A 3 kVA transformer needs the three-legged part of its iron core. A straight yoke closes it after the wound bobbin is on the middle leg. Positions are from the bobbin's centre.

- Flux: the coil has 106 turns for 240 V at 60 Hz. Peak flux density is to stay below 1.4 T.
- Bobbin: bore 115 × 57.6 mm at its narrowest, 85 mm long. Its cheeks are 113 mm wide across the outer legs. A 0.5 mm shim goes on each end of the stack.
- Yoke: 171 × 28.5 mm and 114 mm deep, butted on 42.75 mm along the axis. It is welded at its two outer edges, which have 1 mm chamfers.
- Hoist: tongs use 10 mm holes, 57 mm along the axis and 71.25 mm to the side.
- Spacer: a 10 mm square bar is glued across one outer side, 62 mm along the axis, at the end away from the yoke.
- The core is left bare, then buried in resin.
- Quantity: 3,000 a year.

The flux sets the section of the middle leg. At 240 / 106 = 2.26 V a turn, 1.36 T needs 2.26 / (4.44 × 60 × 1.36) = 0.00624 m² of iron. A 57 mm tongue and a 114 mm stack of about 219 sheets, each 0.5 mm thick, give that.

I stamp the sheets from M400-50A electrical steel, because thin sheets keep eddy currents small. They are made up to height under a press. The stack and two shims then fill the 115 mm bore, and the tongue has 0.3 mm of play a side.

The outer legs and the back are 28.5 mm wide, half the tongue, since each carries half its flux. The windows are 28.5 × 85.5 mm. They clear the bobbin by 0.5 mm in length and at each cheek edge. Two Es stamped tip to tip also leave two strips of 171 × 28.5 mm, which are the yoke sheets, so the windows aren't scrap.

Chamfers of 1 mm on the outer leg tips complete the weld grooves. Two 10 mm corner holes suit the tongs either way up.

The model, in CadQuery:

```python
"""E packet."""

import cadquery as cq

TONGUE = 57
STACK = 114
LIMB, WINDOW = TONGUE / 2, 1.5 * TONGUE
CORE_HOLE_D, CORE_HOLE_PITCH = 10, 3 * TONGUE - LIMB  # in the two corners of the back; the hoist's tongs take the core by one of these and one in the yoke
SEAM_V = 1  # groove for the weld, on the outside of each outer limb

result = (
    cq.Workplane("XY", origin=(0, -LIMB / 2, 0))
    .box(3 * TONGUE, WINDOW + LIMB, STACK)
    .edges("|Z")
    .edges(">Y")
    .chamfer(SEAM_V)
    .faces(">Z")
    .workplane(origin=(0, 0, 0))
    .rarray(TONGUE + LIMB, 1, 2, 1)
    .rect(LIMB, WINDOW)
    .cutThruAll()
    .center(0, -(WINDOW + LIMB) / 2)
    .rarray(CORE_HOLE_PITCH, 1, 2, 1)
    .hole(CORE_HOLE_D)
)
```
